Please draw the shaft that leaves a rover's gearbox at both ends and drives a front and a rear axle. Take the case's joint plane as y = 0. Two 6 x 13 x 5 bearings have their inner faces at y ±11. Between them sits a gear from y -9 to 6, with a 7.96 mm bore and a 2.5 mm cross hole at y 2.8. A universal joint goes on each end: its hub spans |y| 16 to 26.5, has a 6 mm bore that is round up to |y| 18.5 and a D from there outward, 5 mm over the flat, and an M3 set screw at |y| 22. The two joints must be in line with each other. The shaft turns at up to 1,385 rpm. It carries 1.6 N m at the current limit and 4.2 N m in an unlimited stall, and all of that may leave by one end. The case is greased. Yearly need: three.

The whole torque may pass through one 6 mm end, and that decides the material. 4.2 N m gives 99 MPa in the round journal and about 150 MPa in the D section, so I use heat-treated 42CrMo4.

The shaft is 52 mm long. Its middle keeps the diameter of 5/16 inch bright bar, 7.94 mm, which suits the gear's bore without a cut. Turning only the ends down to 6 mm leaves shoulders at y ±11 that locate the bearings. The journals are ground.

A 2.5 mm hole at y 2.8 takes a spring pin through the gear. At a stall the pin sees 4.2 N m / 7.94 mm, or 530 N on each side.

Each end has a flat 8 mm long, 2 mm from the axis, under the joint's set screw. Both flats face the same way, which puts the two joints in line.

The part in build123d (millimetres):

```python
"""Output shaft. It lies along z: z here is the brief's y, with the same zero."""

from functools import cache
from build123d import *

INCH = 25.4
SHAFT = 6
FLAT = 2
BEARING_W = 5
PIN = 2.5
BRIGHT_BAR = INCH * 5 / 16  # the shaft's middle keeps the bar's diameter
YOKE_L = 17
YOKE_HUB = 6.5
GEARBOX_BEARING = 11
OUTPUT_JOINT = GEARBOX_BEARING + BEARING_W + YOKE_L
GEAR_SEAT = 8
OUTPUT_PIN_Y = 2.8
BOTTOM = (Align.CENTER, Align.CENTER, Align.MIN)
CUT = Mode.SUBTRACT
X = Vector(1, 0, 0)


def along(at, way, x_dir=None):
    """The place whose z axis points along way."""
    return Location(Plane(origin=at, z_dir=way, x_dir=x_dir))


def peg(d, at, way, length, mode=Mode.ADD):
    """A round boss or hole."""
    with Locations(along(at, way)):
        Cylinder(d / 2, length, align=BOTTOM, mode=mode)


def block(xs, ys, zs, mode=Mode.ADD):
    with Locations((min(xs), min(ys), min(zs))):
        Box(*(abs(b - a) for a, b in (xs, ys, zs)), align=Align.MIN, mode=mode)


def outline(points, plane=Plane.XY, corner=0, grow=0):
    """A polygon as a sketch, with rounded corners or grown all round."""
    area = sum(a[0] * b[1] - b[0] * a[1] for a, b in zip(points, [*points[1:], points[0]]))
    with BuildSketch(plane) as sketch:
        Polygon(*(points if area > 0 else points[::-1]), align=None)
        if corner:
            fillet(sketch.vertices(), corner)
        if grow:
            offset(amount=grow)
    return sketch.sketch


def turn(outer, bore=0, mode=Mode.ADD):
    """Revolves (radius, z) points about z; they close on the axis, on a plain bore, or on a list of points inside."""
    inner = bore if isinstance(bore, list) else [(bore / 2, outer[0][1]), (bore / 2, outer[-1][1])]
    revolve(outline([*outer, *inner[::-1]], Plane.XZ), Axis.Z, mode=mode)


def stepped(start, steps, edge=0.3):
    """The (radius, z) outline of a turned piece from its (diameter, end) steps, with both ends chamfered."""
    points, z = [], start
    for d, end in steps:
        points += [(d / 2, z), (d / 2, end)]
        z = end
    (r0, z0), (r1, z1) = points[0], points[-1]
    return [(r0 - edge, z0), (r0, z0 + edge), *points[1:-1], (r1, z1 - edge), (r1 - edge, z1)]


def flat(z0, z1, at=FLAT):
    """A flat on the +x side of a shaft."""
    block((at, at + 2), (-4, 4), (z0, z1), CUT)


OUTPUT_END = OUTPUT_JOINT - YOKE_HUB - 0.5
OUTPUT_SHAFT = stepped(-OUTPUT_END, [(SHAFT, -GEARBOX_BEARING), (BRIGHT_BAR, GEARBOX_BEARING), (SHAFT, OUTPUT_END)])
OUTPUT_FLATS = [(-OUTPUT_END, 8 - OUTPUT_END), (OUTPUT_END - 8, OUTPUT_END)]


@cache
def make_output_shaft():
    with BuildPart() as shaft:
        turn(OUTPUT_SHAFT)
        for span in OUTPUT_FLATS:
            flat(*span)
        peg(PIN, (-GEAR_SEAT, 0, OUTPUT_PIN_Y), X, 2 * GEAR_SEAT, CUT)
    return shaft.part


result = make_output_shaft()
```
